The foot carries the drive leg of a measuring machine's bridge along a granite dovetail, 96 mm wide on top and 83.7 mm deep, with flanks undercut by 16°. From the middle of the dovetail's top, with y counted from the leg's middle, 14 mm thick air pads ride on top at y -415 and 129, and on both flanks 40 mm down at y -415 and 100. Their M12x1 screws end 37 mm off the guide faces, with 6 mm lock nuts outside; the inner flank pads push with 840 N each. Beside each screw a 5 mm air stem passes the wall, 28 mm toward -x on top and 20 mm toward the foot's middle on the flanks. The leg, 157 x 199 mm, stands above on four M8 screws at (±28, ±82) and two 6 mm dowels at (-52, 82) and (52, -82). The table's side lies at x 24. Beside it a belt clamp pulls with up to 375 N, on M5 screws 166 mm down at y -67 and -103, and rubber buffers strike 143 mm down at y ±120. There too sit two M8x1 limit switches, 112 mm down at y ±105, a read head on M3 screws 90 mm down at y 61 and 79, and a cable chain's bracket on M5 screws 143 mm down at y -13 and 11. M4 screws hold cover bars on top at (±35, -445) and (±35, -215), bellows on both ends at x ±30, 22 mm up, and a cable clip on the rear end at x 64, 23 mm down. We need 200 a year, stable to micrometres.

The pads surround the dovetail on three sides, so the foot is a channel, 605 mm long and open at both ends to slide on. Sand casting in A356 forms the channel and the hanging apron in one piece. Stress relief before milling keeps it from creeping out of shape.

Every wall that carries pads lies 16 to 28 mm off its guide face. That leaves 2 mm behind a 14 mm pad, gives 12 mm of thread, and leaves room for the lock nut. The cheeks follow the 16° flanks and stop 3.7 mm above the groove's floor. A sprung pad bends its cheek with 840 N x 63 mm = 53 N·m; over 120 mm of a 12 mm wall that is about 18 MPa.

The apron, 240 mm long and 12 mm thick, hangs 16 mm off the table's side. Its outer face takes the belt clamp and its ends meet the buffers. A square inner top edge would jut past the cheek and leave only 0.4 mm behind the outer pad at y 100. So the cheek's inner face runs on at 16° into the apron, to 86 mm down. That gives the pad its 2 mm, and leaves the apron 10.3 mm thick at its very top. One dowel gets a round hole. The other gets a slot pointing at the first, so small errors in pin spacing don't matter.

The other holes stand in the program's list, `BORES`: 9 mm for the leg's four screws, 6.02 mm for the dowel at (-52, 82), M12x1 through the wall and square to the guide face at each of the six pads, with 5.6 mm for the air stem, and 3.4 mm for the read head's screws. All else that is screwed to the foot gets a thread, blind in the foot's two ends and through the wall elsewhere. Threads are drawn at their outer diameter.

The part in CadQuery (millimetres):

```python
"""Foot."""

import math
import cadquery as cq


def sin(degrees):
    return math.sin(math.radians(degrees))


def cos(degrees):
    return math.cos(math.radians(degrees))


def tan(degrees):
    return math.tan(math.radians(degrees))


RAIL_X = 1280
RAIL_W = 96
RAIL_ANGLE = 16
SIDE_X = 1304
WALL_IN = 16
WALL_OUT = 28
WALL = WALL_OUT - WALL_IN
FOOT_Y, CHEEK_Z, APRON_Z, APRON_L = (-460, 145), -80, -173, 240
LEG_PINS, PIN_SLOT = ((-52, 82), (52, -82)), 2  # the leg's dowels: one in a hole of the foot, one in a slot that points at it
DOWELS = {"Dowel": (6, 20, 10), "Long dowel": (6, 35, 10), "Small dowel": (3, 10, 5)}  # ISO 2338: diameter, length, and how far it is pressed in
DOWEL_PLAY = 0.02  # in the piece that slips over it
FOOT_PADS_Y, FLANK_PADS_Y, FLANK_PAD_Z = (-415, 129), (-415, 100), -40
RUN_OUT = 3  # pitches of core hole under a blind thread


def mirrored(half):
    """Corners on the right, followed by their mirror images on the left."""
    return [*half, *[(-u, v) for u, v in reversed(half)]]


def holes(face, points, d, depth=WALL):
    """Cutters for holes that go into a face. Threads are drawn at their outer diameter."""
    return face.pushPoints(points).circle(d / 2).extrude(-depth)


def blind_taps(face, points, d, depth, pitch):
    """Cutters for blind threads, with their core holes."""
    return holes(face, points, d, depth).union(holes(face, points, d - pitch, depth + RUN_OUT * pitch))


def flank_x(z, off=0):
    """Half the width of the dovetail at z, or of planes that lie off its flanks."""
    return RAIL_W / 2 + z * tan(RAIL_ANGLE) + off / cos(RAIL_ANGLE)


FOOT_SECTION = mirrored([(flank_x(z, WALL_OUT), z) for z in (CHEEK_Z, WALL_OUT)])
FOOT_CHANNEL = mirrored([(flank_x(z, WALL_IN), z) for z in (CHEEK_Z, WALL_IN)])
APRON_X = (SIDE_X - RAIL_X + WALL_IN, SIDE_X - RAIL_X + WALL_OUT)
# The cheek's inner face runs on into the apron, so that the outer pad at y 100 stays clear of it
APRON = [
    (APRON_X[0], APRON_Z),
    (APRON_X[1], APRON_Z),
    (APRON_X[1], CHEEK_Z),
    FOOT_CHANNEL[0],
    (APRON_X[0], (APRON_X[0] - flank_x(0, WALL_IN)) / tan(RAIL_ANGLE)),
]
PIN_SLOT_W = DOWELS["Dowel"][0] + DOWEL_PLAY
PIN_ANGLE = math.degrees(math.atan2(LEG_PINS[1][1] - LEG_PINS[0][1], LEG_PINS[1][0] - LEG_PINS[0][0]))


def make_foot():
    """A channel that straddles the dovetail; its apron hangs beside the granite and takes the belt."""
    length = FOOT_Y[1] - FOOT_Y[0]
    top = cq.Workplane("XY", origin=(0, 0, WALL_OUT))
    side = cq.Workplane("YZ", origin=(APRON_X[1], 0, 0))  # the apron's outer face
    front = cq.Workplane("XZ", origin=(0, FOOT_Y[0], 0))
    rear = cq.Workplane("ZX", origin=(0, FOOT_Y[1], 0))

    channel = (
        cq.Workplane("XZ", origin=(0, FOOT_Y[1], 0))
        .polyline(FOOT_CHANNEL).close()
        .extrude(length)
        .edges("|Y and >Z").fillet(5)
    )
    apron = cq.Workplane("XZ").polyline(APRON).close().extrude(APRON_L / 2, both=True)
    foot = (
        cq.Workplane("XZ", origin=(0, FOOT_Y[1], 0))
        .polyline(FOOT_SECTION).close()
        .extrude(length)
        .cut(channel)
        .union(apron)
        .cut(top.pushPoints([LEG_PINS[1]]).slot2D(PIN_SLOT + PIN_SLOT_W, PIN_SLOT_W, PIN_ANGLE).extrude(-WALL))
    )

    foot = (
        foot
        .cut(holes(top, [(x, y) for x in (-28, 28) for y in (-82, 82)], 9))  # the leg's screws
        .cut(holes(top, [LEG_PINS[0]], PIN_SLOT_W))
        .cut(holes(top, [(x, y) for x in (-35, 35) for y in (-445, -215)], 4))  # cover bars
        .cut(holes(side, [(y, -90) for y in (61, 79)], 3.4))  # read head
        .cut(holes(side, [(y, -112) for y in (-105, 105)], 8))  # limit switches
        .cut(holes(side, [(y, -166) for y in (-103, -67)], 5))  # belt clamp
        .cut(holes(side, [(y, -143) for y in (-13, 11)], 5))  # cable chain's bracket
        .cut(blind_taps(front, [(x, 22) for x in (-30, 30)], 4, 7, 0.7))  # front bellows
        .cut(blind_taps(rear, [(22, x) for x in (-30, 30)], 4, 8, 0.7))  # rear bellows
        .cut(blind_taps(rear, [(-23, flank_x(-23, WALL_IN + WALL / 2))], 4, 8, 0.7))  # cable clip
    )

    # Each pad has a threaded seat and a hole for its air stem
    foot = foot.cut(holes(top, [(0, y) for y in FOOT_PADS_Y], 12))
    foot = foot.cut(holes(top, [(-28, y) for y in FOOT_PADS_Y], 5.6))
    for hand in (-1, 1):
        out = cq.Vector(hand * cos(RAIL_ANGLE), 0, -sin(RAIL_ANGLE))
        for y, stem in zip(FLANK_PADS_Y, (20, -20)):
            middle = cq.Vector(hand * flank_x(FLANK_PAD_Z), y, FLANK_PAD_Z)
            mid_wall = cq.Plane(middle + out * (WALL_IN + WALL / 2), (0, 1, 0), out)
            for along, d in ((0, 12), (stem, 5.6)):
                # a slanted hole breaks cleanly through its faces
                foot = foot.cut(
                    cq.Workplane(mid_wall)
                    .pushPoints([(along, 0)])
                    .circle(d / 2)
                    .extrude(WALL / 2 + 0.02, both=True)
                )
    return foot


result = make_foot()
```
